- Job: lets a fork truck lift a welding robot by its base. Four brackets stand in two pairs, two on each side.
- Datum: the robot's middle plane, and the underside of its base.
- The base offers a milled seat 38 mm up, from 220 to about 350 mm out, with two M20 threads at 250 and 292.
- The truck's forks are 150 × 60 mm and run along the robot, centred 500 mm out. They must pass at least 160 mm up.
- A crane hook or sling must also find a hold.
- Load: 1.3 t in all. On uneven ground two brackets may carry everything, 6.4 kN each.
- Outdoor transport, rough handling.
- 2,000 a year.

The forks push upward well outside the bolts, so the bracket is a cantilever. A flat profile 38.1 mm thick does this without a weld. It is flame-cut from S355 plate, drilled in a jig and painted.

The foot is 64 mm high and takes two M20 screws from above. Lifting tips it about its inner end at 228 mm: 6.4 kN × 275 mm puts about 25 kN into the outer screw, which is little for an M20.

The window is 197 × 85 mm and starts 170 mm up, which leaves the forks room to wander. The bars round it are 20 mm deep. If half the load goes down each side, the lower bar bends with 3.2 kN × 92 mm / 2,540 mm³ = 116 MPa, a third of the yield. A triangular eye above the window takes the sling.

CAD program (build123d, mm):

```python
"""Fork bracket."""

import math
from functools import cache
from typing import NamedTuple
from build123d import *

PITCH = {3: 0.5, 4: 0.7, 5: 0.8, 6: 1, 8: 1.25, 10: 1.5, 12: 1.75, 16: 2, 20: 2.5}
CLEARANCE = {3: 3.4, 4: 4.5, 5: 5.5, 6: 6.6, 8: 9, 10: 11, 12: 13.5, 16: 17.5, 20: 22}
COUNTERBORE = {5: 10, 6: 11, 8: 15, 10: 18, 12: 20, 16: 26, 20: 33}
FORK_T = 38.1
FORK_FOOT = 102
FORK_OUTLINE = [(228, 38), (400, 38, 30), (520, 150, 30), (622, 150, 18), (622, 275, 18), (590, 275, 8), (540, 410, 28), (480, 275, 8), (385, 275, 18), (385, 165, 30), (328, FORK_FOOT, 30), (228, FORK_FOOT)]
FORK_WINDOW = [(405, 170, 14), (602, 170, 14), (602, 255, 14), (405, 255, 14)]
FORK_EYE = [(499, 278, 8), (573, 278, 8), (539, 368, 14)]
BASE_SEAT = 38
ADD = Mode.ADD
CUT = Mode.SUBTRACT
FEATURES = []


def note(kind, **sizes):
    FEATURES.append(dict(kind=kind, **sizes))


def point(axis, level, at=(0, 0)):
    """The point at that level along an axis; at gives the other two coordinates, in the order x, y, z."""
    spot = list(at)
    spot.insert("xyz".index(axis[-1]), level)
    return Vector(*spot)


def plane(way, level=0, at=(0, 0)):
    """The plane that looks along way, such as "-y"."""
    return Plane(point(way, level, at), x_dir=point(way, 0, (1, 0)), z_dir=point(way, -1 if way[0] == "-" else 1))


def grid(us, vs):
    return [(u, v) for u in us for v in vs]


def both(size):
    return -size, size


def line(axis, level, corners, closed=True):
    """A wire through corners, each rounded with its radius."""
    spots, ends, edges = [point(axis, level, c[:2]) for c in corners], [], []
    for k, (corner, spot) in enumerate(zip(corners, spots)):
        if len(corner) < 3 or not corner[2]:
            ends.append((spot, None, spot))
            continue
        back, ahead = (spots[k - 1] - spot).normalized(), (spots[(k + 1) % len(spots)] - spot).normalized()
        half = math.acos(back.dot(ahead)) / 2
        leg, crown = corner[2] / math.tan(half), corner[2] / math.sin(half) - corner[2]
        ends.append((spot + back * leg, spot + (back + ahead).normalized() * crown, spot + ahead * leg))
    for k, (start, middle, end) in enumerate(ends):
        if middle is not None:
            edges.append(Edge.make_three_point_arc(start, middle, end))
        onward = ends[(k + 1) % len(ends)][0]
        if (closed or k + 1 < len(ends)) and (onward - end).length > 1e-6:
            edges.append(Edge.make_line(end, onward))
    return Wire(edges)


def sketch(axis, level, corners):
    return Face(line(axis, level, corners))


def slab(axis, corners, span, mode=ADD):
    """Extrudes an outline along an axis, between two levels."""
    extrude(sketch(axis, span[0], corners), span[1] - span[0], dir=point(axis, 1), mode=mode)


def rod(axis, d, span, at=(0, 0), mode=ADD):
    """A cylinder along an axis, or one at each of several places."""
    add([Solid.make_cylinder(d / 2, abs(span[1] - span[0]), plane(axis, min(span), spot)) for spot in (at if isinstance(at, list) else [at])], mode=mode)


def round_body(where, profile):
    return where.location * Solid.revolve(sketch("y", 0, [(c[0] / 2, *c[1:]) for c in profile]), 360, Axis.Z)


def plate(axis, corners, span, windows=(), holes=(), ground_from=0):
    """A piece cut from plate, which may be ground from a thicker one. corners is an outline, or the diameter of a disc; holes are (diameter, place)."""
    slab(axis, corners, span) if isinstance(corners, list) else rod(axis, corners, span)
    for window in windows:
        slab(axis, window, span, CUT)
    for d, at in holes:
        rod(axis, d, span, at, CUT)
    note("plate", axis=axis, corners=corners, span=span, windows=windows, holes=holes, ground_from=ground_from)


def holes(planes, d, depth, blind=False, reamed=False):
    """Drills into each plane; a blind hole ends in the drill's point."""
    add([round_body(p, [(0, -depth - 0.3 * d * blind), (d, -depth), (d, 1), (0, 1)]) for p in planes], mode=CUT)
    note("holes", planes=planes, d=d, depth=depth, blind=blind, reamed=reamed)


def spotfaces(planes, d, height):
    add([Solid.make_cylinder(d / 2, height, p) for p in planes], mode=CUT)
    note("spotfaces", planes=planes, d=d, height=height)


class Bolts(NamedTuple):
    """A set of like screws: their heads bear on the seats, and their thread takes hold grip below."""
    size: int
    length: int
    grip: float
    seats: list
    standard: str = "ISO4762"

    def at(self, *places):
        """The same set, seen from the frame in which its piece has these places."""
        return self._replace(seats=[Plane(where * seat.location) for where in places for seat in self.seats])

    @property
    def mouths(self):
        return [seat.offset(-self.grip) for seat in self.seats]

    @property
    def depth(self):
        return math.ceil(self.length - self.grip + 1.5 * PITCH[self.size])

    @property
    def name(self):
        return {"ISO4762": "Screw", "ISO7380": "Button screw", "ISO4026": "Set screw", "ISO4017": "Hex bolt"}[self.standard] + f" M{self.size}x{self.length}"


def bolts(size, length, way, head, grip, spots, standard="ISO4762"):
    return Bolts(size, length, grip, [plane(way, head, spot) for spot in spots], standard)


def drilled(screws, sunk=0, back=False):
    """Clearance holes for a set of screws, counterbored or spot-faced if sunk, or drilled from the back."""
    if sunk:
        spotfaces(screws.seats, COUNTERBORE[screws.size], sunk)
    holes([-mouth for mouth in screws.mouths] if back else screws.seats, CLEARANCE[screws.size], screws.grip)


FORK_BOLTS = bolts(20, 100, "+z", FORK_FOOT, FORK_FOOT - BASE_SEAT, grid([0], (250, 292)))


@cache
def make_fork_bracket():
    with BuildPart() as bracket:
        plate("x", FORK_OUTLINE, both(FORK_T / 2), [FORK_WINDOW, FORK_EYE], [(25, (405, 100))])
        drilled(FORK_BOLTS)
    return bracket.part


result = make_fork_bracket()
```
